- Joins three 42 mm PVC tubes on each side of a small ROV: a lamp tube ahead and a motor tube astern on one fore-and-aft axis, and a thruster pod that crosses them squarely.
- Datum: the point where the axes cross. The lamp and motor tubes end 23 mm from it on either side; the pod runs right through.
- The pod must lean 14 degrees from upright, its lower end outward.
- Inboard stands the wing's vertical wall, 24.6 mm from the tubes' axis, in a notch 68 mm long.
- The lamp and motor tubes have a 3 mm wall and are dry inside; the fitting closes their inner ends against the water. Each has a notch there, 2.6 mm wide and 3.3 deep, that faces the wing. The pod has a 2.5 mm pin, 8 mm below the datum, that stands out 4.75 mm toward the wing.
- The pod's thruster pushes 12 N either way. Set down hard, the pod pulls about 35 N.
- Always wet; 24 a year.

Three tubes have to stand at the right angles before the cement grabs, so the fitting itself sets every angle. PVC lets solvent cement join it to the tubes and the wing.

It is turned 50 mm across and 66 long, which fits the wing's notch, with a 10 mm socket in each end. The pod's 42.1 mm bore is then milled across. A flat 24.5 mm from the axis is cut 14 degrees off parallel to the pod; laid on the wing's wall, it sets the lean.

A steel pin in each socket's floor enters the tube's notch. The pins sit 19.3 mm off the axis, to meet the tube's wall, and on the wing's side, where 13 mm of plastic lies behind the floor; in line with the pod there are only 2 mm, and the pin's hole, 4 mm deep, would open the dry tube to the pod's bore. A short keyway takes the pod's pin and stops it at the right height.

Where the cross bore breaks out it would leave four feather edges, so these are cut back to a 1.6 mm land. Even there the pod is held over 21 mm, and 35 N hardly loads the cement. The ends taper to 45.5 mm.

The part in CadQuery (millimetres):

```python
"""Mid fitting, built about the datum: z runs along the lamp and motor tubes, x down the pod, and the pod's pin points to -y."""

import cadquery as cq

BOND = 0.1  # cement line
SLIP = 0.1  # play of the pod's pin in its keyway
TUBE_D = 42
MID_D, MID_L, MID_SOCKET, MID_END_D, MID_BLEND = 50, 66, 10, 45.5, 7
MID_FLAT = 24.5  # lies on the wing and sets the pod's tilt
MID_LIP, MID_LIP_R = 10.5, 18  # the cross bore's four feather edges are cut back to a land of 1.6
KEY_D, KEY_L, KEY_R, KEY_PROUD, KEY_HOLE = 2.5, 6, 19.3, 2, 2.55  # a pin in each socket's floor clocks its side tube by a notch, within 0.3 degrees
POD_KEY_Z = 8
POD_TILT = 14
KEYWAY = KEY_D + SLIP

bore, end, floor = TUBE_D + BOND, MID_L / 2, MID_L / 2 - MID_SOCKET

body = (
    cq.Workplane("XZ")
    .polyline([
        (0, floor),
        (bore / 2, floor),
        (bore / 2, end - 0.6),
        (bore / 2 + 0.6, end),
        (MID_END_D / 2, end),
        (MID_D / 2, end - MID_BLEND),
        (MID_D / 2, 0),
        (0, 0),
    ])
    .close()
    .revolve(360, (0, 0), (0, 1))
    .mirror("XY", union=True)
)

pod_bore = cq.Workplane("YZ").circle(bore / 2).extrude(MID_D, both=True)  # the pod passes through

lips = (
    cq.Workplane("XZ")
    .pushPoints([(MID_LIP + MID_LIP_R, 0), (-MID_LIP - MID_LIP_R, 0)])
    .circle(MID_LIP_R)
    .extrude(MID_D, both=True)
)

flat = (
    cq.Workplane("XY")
    .box(MID_D, MID_D, MID_L, centered=(False, True, True))
    .translate((MID_FLAT, 0, 0))
    .rotate((0, 0, 0), (0, 0, 1), 270 - POD_TILT)
)

# a slot along x whose round end lies at the pod's pin
keyway = (
    cq.Workplane("XZ")
    .center(POD_KEY_Z + MID_D / 4, 0)
    .slot2D(MID_D / 2 + KEYWAY, KEYWAY)
    .extrude(MID_D)
)

# in the fitting, on its flat's side
tube_keys = (
    cq.Workplane("XY", origin=(KEY_R, 0, floor - (KEY_L - KEY_PROUD)))
    .circle(KEY_HOLE / 2)
    .extrude(KEY_L - KEY_PROUD + 0.5)
    .rotate((0, 0, 0), (0, 0, 1), 270 - POD_TILT)
)

result = (
    body.cut(pod_bore)
    .cut(lips)
    .cut(flat)
    .cut(keyway)
    .cut(tube_keys)
    .cut(tube_keys.mirror("XY"))
)
```
